Each detachable outer wing of a drone needs an end wall that holds everything that plugs into the centre wing. Datum: nose tip; x aft, z up from the ground; millimetres. The wall's inboard face lies 416.5 from the centre line.

Bonded into it:
- main joiner, 17.9 diameter, at x 458, z 241.5;
- rear joiner, 9.7, at x 573, z 236;
- latch pin, 5, with an 8 mm collar against the inboard face, at x 500, z 235.5;
- electrical plug, 14 × 7 and 9 deep, at x 528, z 235.5.

The skins' inside runs from x 386 to 650, flat below at z 226, and is 29.5 deep at a third of the chord. Bending of 51 N m passes along the main joiner into a box further out. Handling may pull the latch pin with 50 N. 400 are needed a year.

Four things have to stay square and in line in a wall that carries little bending itself, so depth of bond matters most. I use 6 mm plywood, cut by laser.

The latch pin then has π × 5 × 6 = 94 mm² of glue in the wall. A 50 N pull loads it to 0.5 MPa, which is low for epoxy in wood.

Both joiners get 0.2 mm of clearance, so they can settle to the right angle while the glue cures. The pin gets only 0.1 mm, and the plug 0.2 mm in a rectangular window.

Above the main joiner's hole about 4 mm of wood remains, and about 6 mm below it. There are no lightening holes: the wall also closes the end of the wing. It stops at x 628, 22 mm short of the trailing edge, where the wing has become too thin to fill.

The model, in FreeCAD:

```python
"""Root rib, drawn flat: x runs aft from the nose tip, y is the brief's z, up from the ground, and z = 0 is the middle of the thickness."""

import math
import FreeCAD as App
import Part
from FreeCAD import Vector

SKIN = 0.8
GLUE = 0.12
WING_Z, JOINT_Y, TIP_Y, DIHEDRAL = 225, 416, 1130, 1.7
WING_NOSE, WING_DEPTH, WING_CREST, WING_FLAT = 0.033, 0.112, 0.34, 0.33  # Clark Y, its chord at 2 degrees
WING_FLOOR = WING_Z + SKIN
OUTER = ((JOINT_Y, 385, 650, WING_FLOOR), (TIP_Y, 438, 634, WING_FLOOR + (TIP_Y - JOINT_Y) * math.tan(math.radians(DIHEDRAL))))
MAIN_SPAR = (458, 241.5)
MAIN_JOINER = 17.9
REAR_SPAR = (573, 236)
REAR_JOINER = 9.7
END_RIB_Y, ROOT_RIB = 410, 6
LATCH_X = 500
LATCH_Z = 235.5
LATCH_PIN = 5
PIN_SEAT = 6.5
ROOT_RIB_Y = END_RIB_Y + PIN_SEAT
PLUG_X = 528
PLUG = (14, 7)

CHORD_STEPS = [1 - math.cos(k * math.pi / 40) for k in range(21)]


def ordinate(u, side):
    """Height of the upper (1) or lower (-1) inner surface, as a share of the chord."""
    if side < 0:
        return WING_NOSE * max(1 - math.sqrt(u / WING_FLAT), 0) ** 3
    t = (u - WING_CREST) / (1 - WING_CREST)
    if t < 0:
        return WING_NOSE + (WING_DEPTH - WING_NOSE) * math.sqrt(max(1 - (1 - u / WING_CREST) ** 2, 0))
    return WING_DEPTH * (1 - t * t * (1.3 - 0.3 * t))


def station(panel, span):
    """Inner leading edge, chord and height at that span."""
    a, b = panel
    _, lead, trail, height = (p + (q - p) * (span - a[0]) / (b[0] - a[0]) for p, q in zip(a, b))
    return lead + SKIN, trail - lead - SKIN, height


def foil_point(panel, span, u, side, out=0):
    """(x, z) at that share of the chord, so far outside the inner surface."""
    lead, chord, height = station(panel, span)

    def at(v):
        return height + chord * ordinate(v, side)

    if u < 1e-6:
        return lead - out, at(0)
    slope = (at(u + 1e-5) - at(u - 1e-5)) / (2e-5 * chord)
    if u > 0.5:
        return lead + chord * u, at(u) + side * out * math.hypot(1, slope)
    return lead + chord * u - side * out * slope / math.hypot(1, slope), at(u) + side * out / math.hypot(1, slope)


def rib_face(panel, span, inset, back):
    """The inside of a panel at that span, from the nose back to x."""
    lead, chord, _ = station(panel, span)
    steps = [(u * (back - lead) / chord, side) for side in (1, -1) for u in (CHORD_STEPS[:0:-1] if side > 0 else CHORD_STEPS)]
    points = [Vector(x, z, -ROOT_RIB / 2) for x, z in (foil_point(panel, span, u, side, -inset) for u, side in steps)]
    outline = Part.BSplineCurve()
    outline.interpolate(Points=points, Parameters=[float(k) for k in range(len(points))])
    return Part.Face(Part.Wire([outline.toShape(), Part.makeLine(points[-1], points[0])]))


def rib_end(panel, span):
    """A rib runs back as far as the panel is thick enough."""
    return sum(station(panel, span)[:2]) - 22


def hole(d, place):
    return Part.makeCylinder(d / 2, ROOT_RIB + 2, Vector(place[0], place[1], -ROOT_RIB / 2 - 1))


def plug_hole(x, z):
    length, width = PLUG[0] + 0.2, PLUG[1] + 0.2
    return Part.makeBox(length, width, ROOT_RIB + 2, Vector(x - length / 2, z - width / 2, -ROOT_RIB / 2 - 1))


# as it fits over the rib's whole thickness
blank = rib_face(OUTER, ROOT_RIB_Y + ROOT_RIB, GLUE + 0.03, rib_end(OUTER, ROOT_RIB_Y))
rib = blank.extrude(Vector(0, 0, ROOT_RIB))

result = rib.cut([
    hole(MAIN_JOINER + 0.2, MAIN_SPAR),
    hole(REAR_JOINER + 0.2, REAR_SPAR),
    hole(LATCH_PIN + 0.1, (LATCH_X, LATCH_Z)),
    plug_hole(PLUG_X, LATCH_Z),
])
Part.show(result)
```
